In a bag gripper, a comb of tines hangs from a turning shaft by two arms, and this is the one that no cylinder drives. Positions are from the shaft's axis, outward meaning away from the bag. The shaft is 30 mm, has an 8 mm cross hole for a spring pin, straight outward at the arm's middle, and ends 13 mm beyond that middle. A 25.4 mm square bar is centred 235 mm below, with its outer face 14 mm outward; one M8 screw comes through it toward the arm. A thin side sheet lies in the same plane, with M6 screws 156 and 200 mm below. The jaw swings 50°, and a bag lifted and swung at once loads this arm with 115 N m. Low weight counts. 800 a year are needed.

The main load lies in the plane of the swing, and bar and side sheet brace the two arms against pushes along the shaft, so a flat plate is the right shape: 19.05 mm 6061-T6, laser-cut, with its holes drilled in a jig. It fits within the shaft's end and is thick enough to tap in its edge.

The bag-side edge is straight and 14 mm outward, so that bar and side sheet lie flat on it. The foot is 22 mm wide. The M8 thread runs right through it, and there the section is weakest: (19.05 − 8) × 22²/6 = 891 mm³. If the full 115 N m reached that point, it would see 129 MPa, about half of yield.

Upward the arm widens to a hub 56 mm across, with a reamed 30 mm bore. An 8 mm hole crosses hub and shaft for the pin that carries the torque. Radii of 30 and 60 mm ease the way from hub to foot; only where the straight edge begins does a plain corner of 20° remain. The M6 holes stay blind.

The part in build123d (millimetres):

```python
"""Swing arm."""

import math
from collections import namedtuple
from functools import cache
from build123d import *

FLAT_D = 22
JAW_Z = -285
JAW_SHAFT_D = 30
ARM_HUB = 28
ARM_T = 19.05
CRANK_R = 76
CRANK_LEAN = 20
CRANK_W = 38
Clevis = namedtuple("Clevis", "pin slot width depth nose bush")
ROD_CLEVIS = Clevis(20, 20, 40, 40, 20, 23)
TINE_BAR = 25.4
TINE_BAR_Z = -520
SIDE_PLATE_Z = -463
PITCH = {3: 0.5, 4: 0.7, 5: 0.8, 6: 1, 8: 1.25, 10: 1.5, 12: 1.75, 16: 2, 20: 2.5, 24: 3}
FRONT = (1, 0, 0)
BACK = (-1, 0, 0)
LEFT = (0, 1, 0)


def facing(at, way, x=None):
    """A place whose z points along way."""
    z = Vector(way).normalized()
    x = Vector(x or (FRONT if abs(z.X) < 0.9 else LEFT))
    return Plane(Vector(at), x - z * x.dot(z), z).location


def polar(r, angle):
    return r * math.cos(math.radians(angle)), r * math.sin(math.radians(angle))


def outline(corners):
    """A polygon; a third number at a corner is its radius."""
    with BuildSketch() as sketch:
        Polygon(*[c[:2] for c in corners], align=None)
        for radius in sorted({c[2] for c in corners if len(c) > 2}):
            fillet([sketch.vertices().sort_by_distance(c[:2])[0] for c in corners if c[2:] == (radius,)], radius)
    return sketch.sketch


def half_section(corners):
    """The (r, z) outline of a piece that is round about z."""
    return Plane.XZ * outline(corners)


def turned(corners, place=Location()):
    with BuildPart() as part:
        revolve(half_section(corners), Axis.Z)
    return place * part.part


Drilled = namedtuple("Drilled", "place d depth m pitch thread lead reamed flat", defaults=(0, 0, 0, 0, False, False))  # place: on the face or on a cast flat, z out of the metal


def tapped(places, m, thread, depth=None, pitch=None, lead=0):
    pitch = pitch or PITCH[m]
    return [Drilled(p, round(m - pitch + 0.01, 1), depth or thread + 3 * pitch, m, pitch, thread, lead) for p in places]


def plain(places, d, depth, lead=0, reamed=False):
    return [Drilled(p, d, depth, lead=lead, reamed=reamed) for p in places]


@cache
def drill_shape(d, depth, m, thread, lead):
    mouth = [(m / 2, lead), (m / 2, -thread), (d / 2, -thread)] if m else [(d / 2, lead)]
    return turned([(0, lead), *mouth, (d / 2, -depth), (0, -depth - 0.3 * d)])


def cast_flats(holes):
    """Where a nut or a screw's head bears on a curved skin, the pattern is flattened."""
    flat = turned([(0, 0), (FLAT_D / 2, 0), (FLAT_D / 2 + 6, 1.6), (0, 1.6)])
    return [h.place * flat for group in holes.values() for h in group if h.flat]


def drill(holes):
    """Cuts named groups of holes in the piece that is being built."""
    for flat in cast_flats(holes):
        add(flat, mode=Mode.SUBTRACT)
    add([h.place * drill_shape(h.d, h.depth, h.m, h.thread, h.lead) for group in holes.values() for h in group], mode=Mode.SUBTRACT)


CRANK_AT = polar(CRANK_R, 90 - CRANK_LEAN)
ARM_EDGE = 14


def swing_arm_flat(driven=False):
    low = TINE_BAR_Z - JAW_Z - TINE_BAR / 2
    with BuildSketch() as flat:
        add(outline([(-ARM_HUB, ARM_HUB, 16), (-ARM_HUB, -22, 30), (ARM_EDGE, -135), (ARM_EDGE, low), (ARM_EDGE + 22, low, 4), (ARM_EDGE + 24, -130, 60), (ARM_HUB, -16, 30), (ARM_HUB, ARM_HUB, 16)]))
        if driven:
            SlotCenterPoint((CRANK_AT[0] / 2, CRANK_AT[1] / 2), CRANK_AT, CRANK_W)
    return flat.sketch


def swing_arm_holes(driven=False):
    edge = [facing((ARM_EDGE, z - JAW_Z, ARM_T / 2), BACK) for z in (TINE_BAR_Z, SIDE_PLATE_Z + 22, SIDE_PLATE_Z - 22)]
    return {
        "shaft": plain([Pos(0, 0, ARM_T)], JAW_SHAFT_D, ARM_T + 3, reamed=True),
        "crank": plain([Pos(*CRANK_AT, ARM_T)] * driven, ROD_CLEVIS.bush, ARM_T + 3, reamed=True),
        "pin": plain([facing((ARM_HUB, 0, ARM_T / 2), FRONT)], 8, 2 * ARM_HUB + 3, reamed=True),
        "bar": tapped(edge[:1], 8, 26),
        "plate": tapped(edge[1:], 6, 12),
    }


sketch = swing_arm_flat()
thickness = ARM_T
holes = swing_arm_holes()
edge = 0

with BuildPart() as part:
    extrude(sketch, thickness)
    if edge:
        chamfer(part.edges().filter_by(Plane.XY), edge)
    if holes:
        drill(holes)

result = part.part
```
